The underside of a hand-held control box is open for wiring and needs a removable cover. 24 are made a year.

What it meets, from the middle of the box:
- Outline of the box: 120 x 94 mm with 16 mm corner radii. The front edge is scooped in by 5 mm, 64 mm wide at the face and 34 mm at the bottom of the scoop, with 14 mm blends.
- Walls of the box: 2.5 mm thick.
- Four bosses, 8 mm in diameter, at the corners of 102 x 76 mm, with holes for 2.9 mm tapping screws, 12 mm deep. The screws are 13 mm long, with heads 5.5 mm wide and 2.4 mm high.

The box lies on tables and floors, so nothing may stick out below. The cover should find its place by itself and keep the thin walls from being squeezed inward. The finished box may be 55 mm high; its body takes 40 mm.

The cover has a curved outline and small numbers, so I print it in PA12 powder.

The plate follows the outline of the box and is 5 mm thick. That thickness comes from the screws: heads 2.4 mm high sit in counterbores 2.6 mm deep, just below the surface, and 2.4 mm of plate remain under them. A 13 mm screw then reaches 10.6 mm into the boss, short of the hole's 12 mm.

A ridge on the inside, 2 mm high and 2.1 mm wide, runs round just inside the walls with 0.4 mm of play. It centres the cover when it is put on and backs up the walls when the box is gripped. Around each boss the ridge is left out over a 20 mm circle, so that the cover lies flat on the boss.

The screw holes are 3.4 mm, clear of the thread.

The model, in CadQuery:

```python
"""Pendant lid."""

import cadquery as cq

CLEAR = {3: 3.4, 4: 4.5, 5: 5.5, 6: 6.6, 8: 9, 10: 11, 12: 13.5}
PENDANT = (120, 94)
PENDANT_CORNER = 16
PENDANT_WALL = 2.5
PENDANT_LID = 5
SCOOP, SCOOP_DEPTH, SCOOP_BLEND = (64, 34), 5, 14  # the scoop's width at the face and at the floor
PENDANT_BOSSES, PENDANT_BOSS = (102, 76), 8


def both(points):
    """Points right of the y axis, followed by their mirror images."""
    return [*points, *[(-x, y) for x, y in reversed(points) if x]]


def pendant_outline(height, inset=0.0, z=0.0):
    """A rounded rectangular plate whose front is scooped in."""
    (x, y), (mouth, floor) = [v / 2 - inset for v in PENDANT], [v / 2 for v in SCOOP]
    return (
        cq.Workplane("XY", origin=(0, 0, z))
        .polyline(both([(floor, SCOOP_DEPTH - y), (mouth, -y), (x, -y), (x, y)]))
        .close()
        .extrude(height)
        .edges("|Z").edges("not (<X or >X)").fillet(SCOOP_BLEND)
        .edges("|Z").edges("<X or >X").fillet(PENDANT_CORNER - inset)
    )


LID_PAD, LID_SINK = 2, 2.6

bosses = (
    cq.Workplane("XY", origin=(0, 0, PENDANT_LID))
    .rarray(*PENDANT_BOSSES, 2, 2)
    .circle(2.5 * PENDANT_BOSS / 2)
    .extrude(LID_PAD)
)
rim = (
    pendant_outline(LID_PAD, PENDANT_WALL + 0.4, PENDANT_LID)
    .cut(pendant_outline(LID_PAD, 2 * PENDANT_WALL, PENDANT_LID))
    .cut(bosses)
)

result = (
    pendant_outline(PENDANT_LID)
    .union(rim)
    .faces("<Z")
    .workplane(origin=(0, 0, 0))
    .rarray(*PENDANT_BOSSES, 2, 2)
    .cboreHole(CLEAR[3], 2 * 3.1, LID_SINK)
)
```
